Near the end of each stroke of a diaphragm pump, the inward-moving diaphragm plate strikes a pin that pushes the pilot slide of the air valve across. Measured outward from the pump's middle, the plate's striking face is at 81.4 mm at mid-stroke, and after 10 mm of travel it must have the slide 0.5 mm past its own middle; the centred slide has a 2.5 mm fork with a 3.2 mm slot from 16 to 18.5 mm and a foot that reaches 12.3 mm. The pin moves 7.5 mm each way in a bush with a 5.1 mm bore from 37 to 53 mm, through a 5 × 2 mm O-ring between 34.2 and 37 mm, with the port plate 3 mm below its axis; it meets 7 bar, damp air and repeated blows, and 10,000 are made a year.

The pin is struck on every second stroke and slides through a rubber seal, so it needs a smooth surface that does not rust. Stainless 303 gives this and turns easily; the outside is ground after turning.

The tip has to stand at 81.4 − 10 + 0.5 = 71.9 mm when the slide is centred. From there it is 53.4 mm to the fork, which fixes the groove's place. The pin is 58.6 mm long and ends about 1 mm short of the slide's foot.

The diameter is 4.96 mm, for a free fit in the bush, and clears the port plate by 0.5 mm.

The groove is 2.8 mm wide and gives the fork 0.15 mm of play on each side. At full travel it stays 8 mm from the O-ring, so its edges never cut the rubber. Both ends are chamfered 0.5 mm, and the O-ring slips on over the tip.

The part in FreeCAD (millimetres):

```python
"""Pilot pin. From the tip that the inner plate strikes to the groove for the pilot slide.."""

import FreeCAD as App
import Part
from FreeCAD import Vector

TRAVEL = 30
GASKET_FIT = 0.9
BLOCK_END = 53
CAVITY_L = 52
PILOT_TRAVEL = 15
PIN_D = 5
PILOT_END = (CAVITY_L - PILOT_TRAVEL) / 2
PILOT_FORK_T = 2.5
PIN_R = PIN_D / 2 - 0.02
FORK_PLAY = 0.15
AIR_COVER_H = 41.5
INNER_H = 14
AIR_X = BLOCK_END + GASKET_FIT
RUBBER_X = AIR_X + AIR_COVER_H
HUB_X = RUBBER_X - INNER_H
PIN_SPARE = 2  # the pilot trips 5 before the bumper lands, and can go this much further
PIN_TIP = HUB_X - TRAVEL / 2 + PILOT_TRAVEL / 2 - PIN_SPARE
PIN_GROOVE = (PIN_TIP - PILOT_END - FORK_PLAY, PIN_TIP - PILOT_END + PILOT_FORK_T + FORK_PLAY, 1.5)
PIN_END = PIN_GROOVE[1] + 2.5

X = Vector(1, 0, 0)


def groove(start, end, root, r):
    """A ring about the x axis that cuts a groove down to the root radius."""
    base = Vector(start, 0, 0)
    ring = Part.makeCylinder(r + 1, end - start, base, X)
    return ring.cut(Part.makeCylinder(root, end - start, base, X))


pin = Part.makeCylinder(PIN_R, PIN_END, Vector(0, 0, 0), X)
pin = pin.makeChamfer(0.5, [e for e in pin.Edges if isinstance(e.Curve, Part.Circle)])
result = pin.cut(groove(*PIN_GROOVE, PIN_R))
Part.show(result)
```
